A 7.4 kg battery lies on the floor of a round ASA hull. This part locates it and holds what is fixed round it.

Datum: hull axis, x and y level.
- Floor: flat to radius 189.
- Battery: 270 (x) by 190 (y), corner radius 8.
- Four metal columns rise through the floor at x = ±78, y = -116 and 128. Their M22 nuts clamp down on this part, with the threads running from 7.4 to 21.4 above the floor. Nuts are 5 high.
- Battery straps: M4 screws at (±112, ±112), opened for service; 91 N pull each in a 5 g knock.
- Fuse holders: 2.9 mm tapping screws at (20, 139), (20, 177), (-165, -5) and (-165, 45).
- A leak probe, 12 x 24, sits on the floor at (170, 0). Water from anywhere must reach it before it touches the battery.

Five a year.

Leaked water decides this part. Grooves 8 mm wide and 4 high cross its underside, through the column holes and the middle window and out to the probe. The outline is a disc of radius 186, cut flat at x = 150 to leave the probe a sump.

ASA bonds to the hull's own plastic. Plate 12 mm thick suits the columns' threads and gives depth for fixings. The battery sits in a pocket 5 mm deep with 0.5 mm of play all round, so its underside is 7 mm above the floor. Four 6 mm holes at the pocket's edge drain it into the grooves.

Two windows, 220 x 140 and 100 x 56, take out plastic that carries nothing. Strap screws get 5.8 mm holes, 10 deep, for metal inserts, since they are opened for service; the fuse holders get 2.3 mm pilots. The columns pass through 22.5 mm holes. Routing starts with the underside's grooves, then turns the plate over.

The model, in CadQuery:

```python
"""Cradle. Its top face is at z = 0, and the hull's floor at z = -12."""

import math
import cadquery as cq

LEAD_IN = 0.5
PORT_PLAY = 0.5
INSERT_HOLE_D = 5.8
INSERT_HOLE_DEPTH = 10
CRADLE_R, CRADLE_T, CRADLE_POCKET, CRADLE_FLAT_X = 186, 12, 5, 150
CRADLE_WINDOWS = {(0, 0): (220, 140), (0, -138): (100, 56)}
LIMBER_W, LIMBER_H, LIMBER_HOLE_D = 8, 4, 6
BATTERY_SIZE, BATTERY_CORNER = (270, 190, 95), 8
STRAP_X = (-112, 112)
STRAP_SCREW_Y = 112
STRAP_SCREWS = [(x, y) for x in STRAP_X for y in (-STRAP_SCREW_Y, STRAP_SCREW_Y)]
FUSE_AT = (20, 158)
FUSE_LUGS = 38
BLADE_FUSE_LUGS = 50
CHARGE_FUSE_AT, FUSE_PILOT_D, FUSE_PILOT_DEPTH = (-165, 20), 2.3, 9
LEAK_PROBE_AT = (170, 0)
COLUMN_X = (-78, 78)
COLUMNS = [(x, y) for x in COLUMN_X for y in (-116, 128)]
COLUMN_THREAD = 22
COLUMN_HOLE_D = COLUMN_THREAD + PORT_PLAY


def polar(radius, angle):
    return radius * math.cos(math.radians(angle)), radius * math.sin(math.radians(angle))


def shifted(points, by):
    return [(x + by[0], y + by[1]) for x, y in points]


def pair(centre, distance, angle=0):
    return shifted([polar(-distance / 2, angle), polar(distance / 2, angle)], centre)


FUSE_SCREWS = [*pair(FUSE_AT, FUSE_LUGS, 90), *pair(CHARGE_FUSE_AT, BLADE_FUSE_LUGS, 90)]
CRADLE_POCKET_SIZE = (BATTERY_SIZE[0] + 1, BATTERY_SIZE[1] + 1)
LIMBERS = [*[((x, -CRADLE_R), (x, CRADLE_R)) for x in COLUMN_X], tuple(CRADLE_WINDOWS), ((0, 0), LEAK_PROBE_AT)]
LIMBER_HOLES = [(x, side * CRADLE_POCKET_SIZE[1] / 2) for x in COLUMN_X for side in (-1, 1)]


def cradle_blank():
    """Beside its flat lies the sump with the leak probe."""
    flat_y = math.sqrt(CRADLE_R**2 - CRADLE_FLAT_X**2)
    return (
        cq.Workplane("XY")
        .moveTo(CRADLE_FLAT_X, -flat_y)
        .threePointArc((-CRADLE_R, 0), (CRADLE_FLAT_X, flat_y))
        .close()
        .extrude(-CRADLE_T)
        .edges("|Z")
        .fillet(BATTERY_CORNER)
    )


def rounded_block(centre, size, depth):
    return (
        cq.Workplane("XY")
        .center(*centre)
        .rect(*size)
        .extrude(-depth)
        .edges("|Z")
        .fillet(BATTERY_CORNER)
    )


cradle = cradle_blank().cut(rounded_block((0, 0), CRADLE_POCKET_SIZE, CRADLE_POCKET))
pocket_x, pocket_y = CRADLE_POCKET_SIZE[0] / 2 + 1, CRADLE_POCKET_SIZE[1] / 2 + 1
cradle = (
    cradle.faces(">Z")
    .edges(cq.selectors.BoxSelector((-pocket_x, -pocket_y, -1), (pocket_x, pocket_y, 1), boundingbox=True))
    .chamfer(LEAD_IN)
)

for centre, size in CRADLE_WINDOWS.items():
    cradle = cradle.cut(rounded_block(centre, size, CRADLE_T))

for (x0, y0), (x1, y1) in LIMBERS:
    limber = (
        cq.Workplane("XY", origin=((x0 + x1) / 2, (y0 + y1) / 2, -CRADLE_T))
        .slot2D(math.hypot(x1 - x0, y1 - y0) + LIMBER_W, LIMBER_W, math.degrees(math.atan2(y1 - y0, x1 - x0)))
        .extrude(LIMBER_H)
    )
    cradle = cradle.cut(limber)

for places, d, depth in ((COLUMNS, COLUMN_HOLE_D, CRADLE_T), (LIMBER_HOLES, LIMBER_HOLE_D, CRADLE_T),
                         (STRAP_SCREWS, INSERT_HOLE_D, INSERT_HOLE_DEPTH), (FUSE_SCREWS, FUSE_PILOT_D, FUSE_PILOT_DEPTH)):
    cradle = cradle.cut(cq.Workplane("XY").pushPoints(places).circle(d / 2).extrude(-depth))

result = cradle
```
